A clip's two halves turn on a pair of short pins, one from each side. This part is the pin, and also the round cover that the user sees over it. It is fitted from outside, once the halves are together, and must never work loose.

Distances run inward from the outer face of the upper half's ear:
- Ear: 0 to 1.2 mm, with a Ø3.5 hole; it sits in a round recess Ø13.4.
- Lower half's cheek: 1.4 to 2.6 mm, with an upright slot 3.7 mm wide. The pin turns 25° and slides 5 mm in it, and must stay free.
- Spring coil: 3 to 5.6 mm, bore 6.3 mm; it must not slip off the pin.
- Finger pads begin at 6.1 mm.
- Load across the pin: about 8 N when the halves are squeezed hard against their open stop.
- The outside may stand out 2 mm at most. Yearly need: 600,000.

Pin and cover can be one moulding, which saves a piece and a joint. ABS is strong enough: 8 N at 1.4 mm from the ear's middle to the cheek's bends the cored pin with about 3 MPa.

The pin is 3.4 mm thick, so it has 0.15 mm a side in the slot. At 5.8 mm long it passes the whole coil and ends short of the pads. A 1.2 mm core keeps its wall near the cap's own thickness, so that the face doesn't sink.

The cap is 12.8 mm across and 1.6 mm thick at its domed middle. Its flat back is glued to the ear. Glue that crept along the pin would lock the hinge, so a moat 1.2 mm wide and 0.3 mm deep surrounds the pin and catches it.

The mould parts at the back face and feeds through the pin's free end, which leaves the visible face without a mark.

The model, in FreeCAD:

```python
"""Hinge cap."""

import math

import FreeCAD as App
import Part
from FreeCAD import Vector

RUN = 0.2
CAP_D, CAP_EDGE, CAP_DOME, CAP_R, CAP_Y = 12.8, 1.1, 0.5, 0.6, 15
PIN_D = 3.4
PIN_CORE = 1.2
PIN_END = 9
PIN_L = CAP_Y - PIN_END - RUN  # the cap is gated on the pin's end, which stands back so that the vestige clears the pads
MOAT_W, MOAT_H = 1.2, 0.3  # the cap is glued by its back; a moat round the dry pin keeps the glue out of the joint
CHEEK_Y = 12.4


def make_hinge_cap():
    """Its back lies on z = 0; the cored pin points to -z."""
    r, pin = CAP_D / 2, PIN_D / 2
    top = CAP_EDGE + CAP_DOME
    dome_r = (r**2 + CAP_DOME**2) / (2 * CAP_DOME)
    dome_mid = Vector(r / 2, 0, top - dome_r + math.sqrt(dome_r**2 - (r / 2) ** 2))
    outline = Part.makePolygon([Vector(x, 0, z) for x, z in [
        (0, top), (0, 0), (PIN_CORE / 2 - 0.1, 0), (PIN_CORE / 2, -PIN_L), (pin - 0.1, -PIN_L), (pin, CHEEK_Y - CAP_Y), (pin, 0),
        (pin + MOAT_H, MOAT_H), (pin + MOAT_W - MOAT_H, MOAT_H), (pin + MOAT_W, 0), (r, 0), (r, CAP_EDGE),
    ]])
    dome = Part.Arc(Vector(r, 0, CAP_EDGE), dome_mid, Vector(0, 0, top)).toShape()
    profile = Part.Face(Part.Wire(outline.Edges + [dome]))
    cap = profile.revolve(Vector(0, 0, 0), Vector(0, 0, 1), 360)
    rim = [e for e in cap.Edges if all(abs(v.Z - CAP_EDGE) < 1e-6 for v in e.Vertexes)]
    return cap.makeFillet(CAP_R, rim)


result = make_hinge_cap()
Part.show(result)
```
